The operator's controls of a battery cart sit in a recess in its side, open to rain. Design the plate that carries them. Datum: the recess's middle.

- Recess floor: 638 × 209, with a 560 × 160 window into the electrics bay. M5 threads at x = ±98 and ±294, y = ±87. A foam frame round the window is squeezed from 3 to 2 mm.
- Touch screen: body 190 × 136 through the plate, bezel 216 × 162 in front, four M3 screws from the front at 204 × 150.
- Five 22 mm units (key switch, power lamp, selector, reset button, pendant socket), each in a 22.3 mm hole. Behind the plate a switch takes 30 × 38 mm, plus a ring nut.
- Gloved hands work them, pressing with up to 100 N.
- The plate comes off from outside, with its units on it.
- One per cart, 50 a year.

The plate must cover the window, press evenly on the foam and hold six units. A flat laser-cut sheet does this without any folding. I take 3 mm S235, painted: thick enough to tap M3 for the screen, and stiff enough between screws to squeeze the foam.

At 620 × 190 mm it overlaps the window by 30 mm at the ends and 15 mm above and below. Eight 5.5 mm holes lie outside the window, over the recess's threads.

The screen's 192 × 138 cut-out is centred at x = -125, which leaves the right half for the switches. They stand 70 mm apart in two rows. That gives gloved fingers room, and keeps the contact blocks clear of each other and of the window's edge.

The model, in CadQuery:

```python
"""Control panel."""

import cadquery as cq

SKIN = 3  # thickness of the plate
CONSOLE_PANEL = (620, 190)
CONSOLE_SCREWS = [(x, y) for x in (-294, -98, 98, 294) for y in (-87, 87)]
PANEL_HOLE = 22.3
SCREEN_AT = (-125, 0)
SCREEN_CUT = (192, 138)
SCREEN_SCREWS = (204, 150)
KEY_AT, POWER_LAMP_AT, SELECTOR_AT, RESET_AT, PENDANT_AT = (50, 35), (120, 35), (190, 35), (120, -35), (50, -35)
CLEAR = {3: 3.4, 4: 4.5, 5: 5.5, 6: 6.6, 8: 9, 10: 11, 12: 13.5}


def corners_of(size):
    return [(x * size[0] / 2, y * size[1] / 2) for x in (-1, 1) for y in (-1, 1)]


def shifted(points, by):
    return [(x + by[0], y + by[1]) for x, y in points]


SCREEN_HOLES = shifted(corners_of(SCREEN_SCREWS), SCREEN_AT)

screen_cut = (
    cq.Workplane("XY")
    .center(*SCREEN_AT)
    .rect(*SCREEN_CUT)
    .extrude(SKIN)
    .edges("|Z")
    .fillet(4)
)

sheet = (
    cq.Workplane("XY")
    .rect(*CONSOLE_PANEL)
    .extrude(SKIN)
    .edges("|Z")
    .fillet(6)
    .cut(screen_cut)
)

for places, d in (((KEY_AT, POWER_LAMP_AT, SELECTOR_AT, RESET_AT, PENDANT_AT), PANEL_HOLE), (SCREEN_HOLES, 3), (CONSOLE_SCREWS, CLEAR[5])):
    holes = cq.Workplane("XY").pushPoints(places).circle(d / 2).extrude(SKIN)
    sheet = sheet.cut(holes)

result = sheet
```
